Four lugs tie the robot's test stand to a concrete floor, one at each corner. Yearly need: 240.

Take the stand's outer face as x = 0 and the floor as z = 0. At the corner this face is a post 100 mm wide, of tube with a 3 mm wall, with an 80 mm high rail flush beside it. Each lug is held by one M12 anchor that stands 42 mm above the floor and takes a 24 mm washer and a nut. The hole in the concrete is drilled with the stand in place, so the drill must pass the stand's face.

When the slew drive pushes at its peak of 3,400 N m, each anchor sees 0.9 kN sideways. Allow 2 kN of uplift as well.

A flat plate on the floor is enough. I laser-cut it from 12 mm S235, 105 mm deep and 200 mm long, and weld it to the post.

The hole lies 72 mm from the stand's face, to give a hammer drill room. That distance is also the lever of the uplift: 2,000 N × 72 mm = 144 N m. Across the 100 × 12 mm that are welded to the post this is 60 MPa. The post's 3 mm wall can't be counted on for this moment. If it yields, the lug bears on the floor with its outer edge, 33 mm beyond the hole, and the anchor is pulled with up to 2,000 N × 105 / 33 = 6.4 kN. The anchor must be rated for that in this floor. With washer and nut the stack is about 25 mm high, well within the anchor's 42 mm.

There are two 13.5 mm holes, 120 mm apart. Only one takes an anchor, the one in front of the post; the other is a second chance if the drill meets reinforcement. That one lies in front of the rail, 110 mm to the side of the weld's middle, so there the uplift also twists the lug: 2,000 N × 110 mm = 220 N m, or 50 MPa of shear. With the 60 MPa of bending this makes about 105 MPa, still under half of the 235 MPa at which S235 yields. The two outer corners are rounded to 6 mm.

The part in CadQuery (millimetres):

```python
"""Floor tab."""

import cadquery as cq

TAB_W, TAB_L, TAB_T, TAB_HOLE_X, TAB_HOLE_Y = 105, 200, 12, 72, 60
CLEAR = {4: 4.5, 5: 5.5, 6: 6.6, 8: 9, 10: 11, 12: 13.5, 14: 15.5, 16: 17.5}

tab = (
    cq.Workplane("XY")
    .box(TAB_W, TAB_L, TAB_T, centered=(False, True, False))
    .edges("|Z and >X")
    .fillet(6)
)
holes = (
    cq.Workplane("XY")
    .pushPoints([(TAB_HOLE_X, -TAB_HOLE_Y), (TAB_HOLE_X, TAB_HOLE_Y)])
    .circle(CLEAR[12] / 2)
    .extrude(TAB_T)
)

result = tab.cut(holes)
```
